Under a drone's level body plate, four of these hold the landing struts, 20 mm tubes that lean outward by 20°. Take as datum the point where the strut's axis meets the plate's underside: M3 screws come down through the 2 mm plate at 8.5 mm outboard, 17 mm to each side, and at 14.5 mm inboard on the centre line, while the strut ends 5 mm down its axis and has a 3.2 mm cross hole, along the skid, at 16 mm. A hard landing pushes the foot up with 140 N, 173 mm outboard, and the strut must come out for replacement; the yearly need is 800.

The landing load bends the joint with 140 N × 173 mm = 24 N m. The inboard screw resists it about 27 mm from the flange's outer edge, so it pulls with 140 N × 160 / 27, some 0.8 kN, which M3 carries in aluminium.

I mill the piece from 6061-T6 bar, with barrel and bore along the strut and the top face cut at 20°. The flange spreads into two ears for the outboard screws. At that thin side it still leaves about 6.5 mm of thread.

The barrel is 40 mm long and 23 mm outside, and holds 35 mm of strut in a 20.1 mm bore. A 1 mm slit runs through a rib and the wall up to the flange, and two M3 screws close it. The strut is therefore gripped without glue and can be changed. A cross bolt between two flats keeps it in if the clamp slackens.

The model, in CadQuery:

```python
"""Leg socket. Its origin is where the strut's axis meets the lower plate; z runs up the strut, 20 degrees off plumb, x outward and y along the skid."""

import math
import cadquery as cq

M3 = 3
M3_CORE = 2.5
M3_CLEAR = 3.2
THREAD_DEPTH, CORE_DEPTH = 7.5, 9  # M3 holes from the top face; the two in the ears run out below
LEAD_IN = 0.5
BODY_Z = 495  # underside of the lower plate
ROOT_R = 5.7
BOLT_FLAT_DEPTH = 0.4
LEG_LEAN = 20
STRUT_L = 490
SLEEVE_D = 40
SKID_Z = SLEEVE_D / 2
LEG_L = (BODY_Z - SKID_Z) / math.cos(math.radians(LEG_LEAN))  # from the skid's axis to the lower plate
TEE_SEAT = 10.5
LEG_SOCKET_D, LEG_SOCKET_BORE, LEG_SOCKET_L, LEG_FLANGE_T = 23, 20.1, 40, 9
LEG_SOCKET_SEAT = LEG_L - TEE_SEAT - STRUT_L
LEG_EAR_AT, LEG_EAR_R = (7.5, 17), 4.5
LEG_RIB_W, LEG_RIB_END, LEG_PINCHES = 10, 20, [(-16, -35.5), (-16, -26)]
LEG_SLIT_W, LEG_SAW_D, LEG_SAW_X, LEG_SAW_Z = 1, 40, -25.5, -25  # the slit runs through the rib and the wall, up to the flange
LEG_BOLT_IN, LEG_BOLT_SEAT = 11, LEG_SOCKET_D / 2 - BOLT_FLAT_DEPTH  # cross bolt, from the strut's end
LEG_BOLT_Z = -LEG_SOCKET_SEAT - LEG_BOLT_IN
LEG_SCREWS = [(8.5, -LEG_EAR_AT[1]), (8.5, LEG_EAR_AT[1]), (-14.5, 0)]  # outward and along the skid, on the lower plate


def lug_outline(z, d, lug_w, lug_end, root_r):
    """Half the outline of a clamp lug toward -x, from its end to where its root meets the round barrel."""
    reach = d / 2 + root_r
    root_y = lug_w / 2 + root_r
    root_x = -math.sqrt(reach ** 2 - root_y ** 2)
    on_barrel = d / 2 / reach
    return (
        cq.Workplane("XY", origin=(0, 0, z))
        .moveTo(-lug_end, 0)
        .lineTo(-lug_end, lug_w / 2 - 1)
        .tangentArcPoint((-lug_end + 1, lug_w / 2), relative=False)
        .lineTo(root_x, lug_w / 2)
        .tangentArcPoint((root_x * on_barrel, root_y * on_barrel), relative=False)
    )


def leg_barrel_outline(z):
    """With a flat on each side for the cross bolt's head and nut."""
    r = LEG_SOCKET_D / 2
    flat_x = math.sqrt(r ** 2 - LEG_BOLT_SEAT ** 2)
    return (
        lug_outline(z, LEG_SOCKET_D, LEG_RIB_W, LEG_RIB_END, ROOT_R)
        .tangentArcPoint((-flat_x, LEG_BOLT_SEAT), relative=False)
        .lineTo(flat_x, LEG_BOLT_SEAT)
        .threePointArc((r * math.sqrt(0.5), r * math.sqrt(0.5)), (r, 0))
        .mirrorX()
    )


def leg_flange_outline(z):
    """With an ear on each side, blended into the barrel."""
    x, y = LEG_EAR_AT
    reach = LEG_SOCKET_D / 2 + ROOT_R
    root_x = x - LEG_EAR_R - ROOT_R
    root_y = math.sqrt(reach ** 2 - root_x ** 2)
    on_barrel = LEG_SOCKET_D / 2 / reach
    return (
        lug_outline(z, LEG_SOCKET_D, LEG_RIB_W, LEG_RIB_END, ROOT_R)
        .tangentArcPoint((root_x * on_barrel, root_y * on_barrel), relative=False)
        .tangentArcPoint((x - LEG_EAR_R, root_y), relative=False)
        .lineTo(x - LEG_EAR_R, y)
        .threePointArc((x, y + LEG_EAR_R), (x + LEG_EAR_R, y))
        .lineTo(x + LEG_EAR_R, 0)
        .mirrorX()
    )


LEAN = math.radians(LEG_LEAN)
LEVEL = cq.Plane(
    origin=(0, 0, 0),
    xDir=(math.cos(LEAN), 0, -math.sin(LEAN)),
    normal=(math.sin(LEAN), 0, math.cos(LEAN)),
)  # the lower plate, as a strut sees it

barrel = leg_barrel_outline(-LEG_SOCKET_L).extrude(LEG_SOCKET_L)
flange = leg_flange_outline(-LEG_FLANGE_T).extrude(LEG_SOCKET_L)
above_plate = cq.Workplane(LEVEL).rect(200, 200).extrude(100)
socket = barrel.union(flange).cut(above_plate)

# strut bore, with a lead-in chamfer
bore = (
    cq.Workplane("XY", origin=(0, 0, -LEG_SOCKET_L))
    .circle(LEG_SOCKET_BORE / 2)
    .extrude(LEG_SOCKET_L - LEG_SOCKET_SEAT)
)
socket = (
    socket.cut(bore)
    .edges(cq.selectors.NearestToPointSelector((0, 0, -LEG_SOCKET_L)))
    .chamfer(LEAD_IN)
)

# what the slitting saw sweeps between two places of its centre
saw_cut = (
    cq.Workplane("XZ")
    .center(LEG_SAW_X, (LEG_SAW_Z - LEG_SOCKET_L) / 2)
    .slot2D(LEG_SOCKET_L + LEG_SAW_Z + LEG_SAW_D, LEG_SAW_D, 90)
    .extrude(LEG_SLIT_W / 2, both=True)
)
socket = socket.cut(saw_cut)

# pinch screws: clearance down to the slit, thread beyond it
socket = (
    socket.copyWorkplane(cq.Workplane("ZX", origin=(0, LEG_RIB_W / 2, 0)))
    .pushPoints([(z, x) for x, z in LEG_PINCHES])
    .cboreHole(M3, M3_CLEAR, LEG_RIB_W / 2, LEG_RIB_W)
)

# cross bolt
cross_bolt = (
    cq.Workplane("XZ")
    .center(0, LEG_BOLT_Z)
    .circle(M3_CLEAR / 2)
    .extrude(LEG_SOCKET_D, both=True)
)
socket = socket.cut(cross_bolt)

# tapped holes for the lower plate's screws
socket = (
    socket.copyWorkplane(cq.Workplane(LEVEL))
    .pushPoints(LEG_SCREWS)
    .cboreHole(M3_CORE, M3, THREAD_DEPTH, CORE_DEPTH)
)

result = socket
```
